At the back of a field robot, a post on each side carries the roller's hinge, the sensor bracket, a lamp and, on the right, the battery. Two a year.

Heights are from the ground. All fixings are M5 on the post's centreline.
- Inner side: tail plate at 137 and 157, sensor bracket at 320 and 360.
- Rear side: hinge block, 20 mm wide, from 97 to 154, with screws at 129 and 142.
- Front side, right post only: battery holder at 215 and 350.
- Top: lamp holder at 380, one central screw that enters 11 mm.
- The same post must serve left and right, and heights must be adjustable at assembly.
- A knock tips the rear structure and puts 100 N fore and aft across the post, between the tail plate and the sensor bracket.

Fixings arrive on three sides, at heights that may shift. A solid bar would need a different hole pattern for left and right. Slotted 20 x 20 aluminium profile takes an M5 slot nut at any height on any side, so one plain piece serves both.

The load is modest. 100 N over the 163 mm between the upper tail screw and the lower bracket screw makes 16.3 N m. The profile's section modulus is about 720 mm³, so the stress is 23 MPa.

The length is 282 mm, from 98 to 380. The lower end backs the hinge block almost to its foot, and the upper end is the lamp's seat. The profile's core hole, 4.2 mm, is already the right size for an M5 thread, so the top is simply tapped 14 mm deep. Sawing and one thread are all the work, and anodising suits the damp.

CAD program (CadQuery, mm):

```python
"""Upright. Its foot is at z = 0 here, which is 98 above the ground; the lamp's end is up."""

import cadquery as cq


def about_y(half):
    return half + [(-x, y) for x, y in reversed(half)]


PROFILE, PROFILE_CORE = 20, 4.2
PROFILE_SLOT = [(3.1, 10), (3.1, 8.2), (5.5, 8.2), (5.5, 6.6), (2.4, 3.5)]  # 20 x 20, slot 6
UPRIGHT_ENDS = (98, 380)

length = UPRIGHT_ENDS[1] - UPRIGHT_ENDS[0]

profile = cq.Workplane("XY").rect(PROFILE, PROFILE).extrude(length).edges("|Z").fillet(1.5)

slot = cq.Workplane("XY").polyline(about_y(PROFILE_SLOT)).close().extrude(length)
for k in range(4):
    profile = profile.cut(slot.rotate((0, 0, 0), (0, 0, 1), 90 * k))

profile = (
    profile
    .faces(">Z").workplane(origin=(0, 0, length)).hole(PROFILE_CORE)
    .faces(">Z").workplane(origin=(0, 0, length)).hole(5, 14)
)

result = profile
```
